Each side plate of a model excavator's mast needs a foot to stand on. Two feet lie on a turning disc 46 mm across, one on each side of its axis. Sizes are from that axis, y outwards.

- The side plate is 3 mm thick, with its middle at y = 10.25. A tab 9 mm long goes down through foot and disc at x = 0. Two short legs, 3 mm wide, go into the foot only, at x = ±9. A screw from below bites in a slit in the tab and draws the side plate down on the foot.
- A washer 7 mm across and a lock nut sit on the axis, level with the foot.
- A 2.3 mm screw with a 4.4 mm head holds the foot down at y = 17 and bites in a ring below the disc.
- The foot must not overhang the disc.
- The arm's weight tilts the mast with about 0.06 N·m on each foot.
- 40,000 a year.

The foot has to stop the side plate from twisting as well as carry it. A tab of 9 mm alone is a short hold, so the legs stand in notches that widen the grip to the full width of the foot.

I use 3 mm plywood, laser-cut, 19 mm wide and reaching from y = 4.5 to 21. The inner edge clears the washer by 1 mm. The outer corners are rounded to 4 mm, because square ones would just pass the disc's edge: √(9.5² + 21²) = 23.05 mm against 23.

The tab's slot is 9.1 × 3.1 mm. The notches are open at the sides, and 2.85 mm of wood stays between them and the slot. The screw passes freely through a 2.5 mm hole, so that it draws the foot down instead of threading into it.

The part in build123d (millimetres):

```python
"""Mast foot. Its screw passes foot and disc, and bites in the ring. The mast side's tab passes its slot, and its legs stand in the notches."""

from build123d import *

PLY = 3
TAB = 9
SLOT_PLAY = 0.1  # both ways round a tab that a screw or a second plate holds
SLOT_W = PLY + SLOT_PLAY
SLOT_L = TAB + SLOT_PLAY
CLEAR_D = 2.5
FOOT_L, FOOT_IN, FOOT_OUT, FOOT_R, FOOT_SCREW_Y = 19, 4.5, 21, 4, 17
SIDE_PLAY = 0.5
CRADLE_IN = 5.25
LINK_IN = CRADLE_IN + PLY + SIDE_PLAY  # from the axis to the side plate's inner face
MAST_TAB_Y = LINK_IN + PLY / 2
MAST_FOOT_W = 21
LEG_W = 3
LEG_X = (MAST_FOOT_W - LEG_W) / 2

with BuildPart() as foot:
    with BuildSketch() as plan:
        with Locations((0, (FOOT_IN + FOOT_OUT) / 2)):
            Rectangle(FOOT_L, FOOT_OUT - FOOT_IN)
        fillet(plan.vertices().group_by(Axis.Y)[-1], FOOT_R)
        with Locations((0, MAST_TAB_Y)):
            Rectangle(SLOT_L, SLOT_W, mode=Mode.SUBTRACT)
            with GridLocations(2 * LEG_X, 0, 2, 1):
                Rectangle(LEG_W + 2 * SLOT_PLAY, SLOT_W, mode=Mode.SUBTRACT)
        with Locations((0, FOOT_SCREW_Y)):
            Circle(CLEAR_D / 2, mode=Mode.SUBTRACT)
    extrude(amount=PLY)

result = foot.part
```
